- Front half of a duplex fibre adapter, 24 to a panel: 96,000 a year.
- Datum: z 0 where the fibres meet, positive towards the mouth; x, y from the adapter's centre.
- Two LC plugs (IEC 61754-20) on axes x 1.2, y ±3.125, latches towards -x. Port 4.65 to 4.75 square throughout; catch at z 9.9 ±0.1; plug 8.6 from nose to catch, with a 3.1 bore round its 1.25 ferrule.
- Split sleeve on each axis, 1.62 × 5.5, centred on z 0. It floats 0.05 to 0.2 on diameter and can't escape.
- Rear shell, joined for good: tongue 7.7 × 13.5 outside, 0.85 wide, up to z 0.4. Its root, 8.2 × 14.0 up to z 0.1, is used up in joining. Around it the rear shell's face lies at z -0.5.
- Two M2 screws at y ±9, heads 3.5, carry 40 N.
- -25 to +70 °C, V-0.

The port's 0.1 mm band rules the moulding. Glass-filled V-0 PBT takes up little water, and polished cores with a tenth of a degree of draft give 4.67 mm at the floor and 4.71 at the mouth. The floor is at z 1, so a plug has 0.3 mm of over-travel in which to latch. The latch windows end at z 9.9 and come from one slide.

Each sleeve tube is 2.95 mm outside, to enter the plug. Its 1.75 mm pocket gives the sleeve 0.13 mm of float, and a 1.4 mm lip passes the ferrule but stops the sleeve. The pocket's mouth is a funnel, so the sleeve finds its way in.

For the joint I use ultrasonic welding. A skirt 0.5 mm high surrounds a groove 1 mm wide and 0.5 deep. The tongue's oversize root melts against the skirt, and a 0.2 mm chamfer at the skirt's mouth leads it in. The flange is 22 mm long, with 2.3 mm holes for the screws.

CAD program (FreeCAD, mm):

```python
"""Front shell."""

import FreeCAD as App
import Part
from FreeCAD import Vector
from math import radians, tan

DRAFT = 0.5
BODY_W, BODY_H, BODY_R, SHELL_L = 9.4, 12.8, 0.4, 14.6
FLANGE_H, FLANGE_T, FLANGE_R, FLANGE_EDGE = 22, 1.5, 1.5, 0.3
SCREW_SPAN, SCREW_HOLE = 18, 2.3
SETBACK_Z, SETBACK_W, SETBACK_RAMP = 12.7, 2, 1.2
PORT, PORT_PITCH, PORT_X = 4.69, 6.25, 1.2
PORT_DRAFT = 0.1  # polished cores, drawn before the mould opens: the port keeps within 4.65 to 4.75 from floor to mouth
FLOOR_Z, CATCH_Z = 1, 9.9  # a plug, 8.6 from nose to catch, latches before it meets the floor
RAIL_GAP, EAR_W, KEY_W = 3.4, 4.5, 2.6
RAIL_TOP, EAR_TOP, KEY_TOP = 3, 4.3, 5  # from the port's axis
RAMP_L, RAMP_H = 1.8, 0.6  # lead-in for the ears of the plug's latch
LATCH_WINDOW_L, LATCH_WINDOW_W, LATCH_WINDOW_SPAN = 3, 1, 4.6
TUBE_D, TUBE_Z, LIP_D, LEAD_IN = 2.95, 4.1, 1.4, 0.15  # enters the plug's 3.1 bore and passes its 1.25 ferrule
POCKET_D, POCKET_Z, POCKET_LEAD = 1.75, 2.85, 0.3  # moulded; the sleeve floats in it, and its mouth is a funnel
TONGUE_W, TONGUE_H, TONGUE_T, TONGUE_Z, SKIRT_Z = 7.8, 13.6, 1, 0.5, 0.5
SHEAR = 0.2
PORTS = [(PORT_X, side * PORT_PITCH / 2) for side in (-1, 1)]


def rounded_block(width, height, radius, z, length):
    """A centred block that stands on z, with its upright edges rounded."""
    block = Part.makeBox(width, height, length, Vector(-width / 2, -height / 2, z))
    upright = [e for e in block.Edges if abs(e.tangentAt(e.FirstParameter).z) > 0.5]
    return block.makeFillet(radius, upright)


def drafted_block(low, high, width, z, length, grow_x, grow_y):
    """A block from low x to high x that stands on z, each side moving out by grow_x or grow_y up to its top."""
    wedge = Part.makeWedge(low, z, -width / 2, -width / 2 - grow_y, low - grow_x,
                           high, z + length, width / 2, width / 2 + grow_y, high + grow_x)
    return wedge.rotated(Vector(0, 0, 0), Vector(1, 0, 0), 90)


def profile(*corners):
    """A face in the XZ plane, from its (x, z) corners."""
    points = [Vector(x, 0, z) for x, z in corners]
    return Part.Face(Part.makePolygon(points + points[:1]))


def turned(*corners):
    """A solid turned about the z axis, from the (diameter, z) corners of its half section."""
    return profile(*[(d / 2, z) for d, z in corners]).revolve(Vector(0, 0, 0), Vector(0, 0, 1), 360)


def latch_windows():
    """The four windows in which the ears of two LC plugs catch."""
    centres = [(y + side * (LATCH_WINDOW_SPAN - LATCH_WINDOW_W) / 2, CATCH_Z - LATCH_WINDOW_L / 2)
               for _, y in PORTS for side in (-1, 1)]
    return [
        Part.makeBox(BODY_W / 2, LATCH_WINDOW_W, LATCH_WINDOW_L,
                     Vector(PORT_X - EAR_TOP - BODY_W / 2, y - LATCH_WINDOW_W / 2, z - LATCH_WINDOW_L / 2))
        for y, z in centres
    ]


def port_room():
    """The room for one LC plug, about its axis: square, rails, ear slot, keyway and lead-in."""
    half = PORT / 2 - tan(radians(PORT_DRAFT)) * (SHELL_L - FLOOR_Z) / 2  # nominal half way up
    # low x, high x and width of each slot at the floor
    slots = [(-half, half, 2 * half), (-(RAIL_TOP + EAR_TOP) / 2, 0, RAIL_GAP),
             (-EAR_TOP, -RAIL_TOP, EAR_W), (-KEY_TOP, 0, KEY_W)]
    grow = tan(radians(PORT_DRAFT)) * SHELL_L
    room = profile((-EAR_TOP, SETBACK_Z - RAMP_L), (-EAR_TOP, SETBACK_Z), (-EAR_TOP - RAMP_H, SETBACK_Z))
    room.translate(Vector(0, -LATCH_WINDOW_SPAN / 2, 0))
    room = room.extrude(Vector(0, LATCH_WINDOW_SPAN, 0))
    for low, high, width in slots:
        room = room.fuse(drafted_block(low, high, width, FLOOR_Z, SHELL_L, grow, grow))
    return room.removeSplitter()


def sleeve_tube():
    return turned((POCKET_D + 2 * POCKET_LEAD, 0), (TUBE_D, 0), (TUBE_D, TUBE_Z - LEAD_IN), (TUBE_D - 2 * LEAD_IN, TUBE_Z),
                  (LIP_D + 2 * LEAD_IN, TUBE_Z), (LIP_D, TUBE_Z - LEAD_IN), (LIP_D, POCKET_Z), (POCKET_D, POCKET_Z),
                  (POCKET_D, 2 * POCKET_LEAD))


def flange(z, length):
    plate = rounded_block(BODY_W, FLANGE_H, FLANGE_R, z, length)
    for y in (-SCREW_SPAN / 2, SCREW_SPAN / 2):
        plate = plate.cut(Part.makeCylinder(SCREW_HOLE / 2, length, Vector(0, y, z)))
    return plate


def weld_line(z, length, out=0):
    """All that lies within the tongue's outer face, moved out by so much."""
    return rounded_block(TONGUE_W + 2 * out, TONGUE_H + 2 * out, FLANGE_R + out, z, length)


def drafted_body():
    """The body above the flange, its corners narrowing with the draft."""
    length = SHELL_L - FLANGE_T
    shrink = tan(radians(DRAFT)) * length
    x, y = BODY_W / 2 - BODY_R, BODY_H / 2 - BODY_R
    along = drafted_block(-BODY_W / 2, BODY_W / 2, 2 * y, FLANGE_T, length, -shrink, 0)
    across = drafted_block(-x, x, BODY_H, FLANGE_T, length, 0, -shrink)
    corners = []
    for cx, cy, angle in [(x, y, 0), (-x, y, 90), (-x, -y, 180), (x, -y, 270)]:
        centre = Vector(cx, cy, FLANGE_T)
        corner = Part.makeCone(BODY_R, BODY_R - shrink, length, centre, Vector(0, 0, 1), 90)
        corners.append(corner.rotated(centre, Vector(0, 0, 1), angle))
    return along.multiFuse([across] + corners).removeSplitter()


def shell():
    """What both halves of the adapter share."""
    room, tube = port_room(), sleeve_tube()
    half = flange(0, FLANGE_T)
    for px, py in PORTS:
        half = half.cut(Part.makeCylinder(TUBE_D / 2, FLANGE_T, Vector(px, py, 0)))
    top = max(half.Faces, key=lambda f: f.CenterOfMass.z)
    half = half.makeFillet(FLANGE_EDGE, top.OuterWire.Edges)
    half = half.fuse(drafted_body())
    # only the ears keep their rounded edge
    half = half.fuse(rounded_block(BODY_W, BODY_H, BODY_R, FLANGE_T - FLANGE_EDGE, FLANGE_EDGE)).removeSplitter()

    # the latch wall is set back for the plug's lever
    x = -BODY_W / 2
    setback = profile((x, SETBACK_Z), (x + SETBACK_W, SETBACK_Z), (x + SETBACK_W + SETBACK_RAMP, SHELL_L), (x, SHELL_L))
    setback.translate(Vector(0, -BODY_H, 0))
    half = half.cut(setback.extrude(Vector(0, 2 * BODY_H, 0)))

    for px, py in PORTS:
        half = half.cut(room.translated(Vector(px, py, 0))).fuse(tube.translated(Vector(px, py, 0)))
    for window in latch_windows():
        half = half.cut(window)
    return half.removeSplitter()


skirt = flange(-SKIRT_Z, SKIRT_Z).cut(weld_line(-SKIRT_Z, SKIRT_Z))
land = min(skirt.Faces, key=lambda f: f.CenterOfMass.z)
inner_wire = sorted(land.Wires, key=lambda w: w.Length)[-2]
skirt = skirt.makeChamfer(SHEAR, inner_wire.Edges)  # leads the land in, and traps the flash on this side

groove = weld_line(0, TONGUE_Z).cut(weld_line(0, TONGUE_Z, -TONGUE_T))

result = shell().fuse(skirt).cut(groove).removeSplitter()
Part.show(result)
```
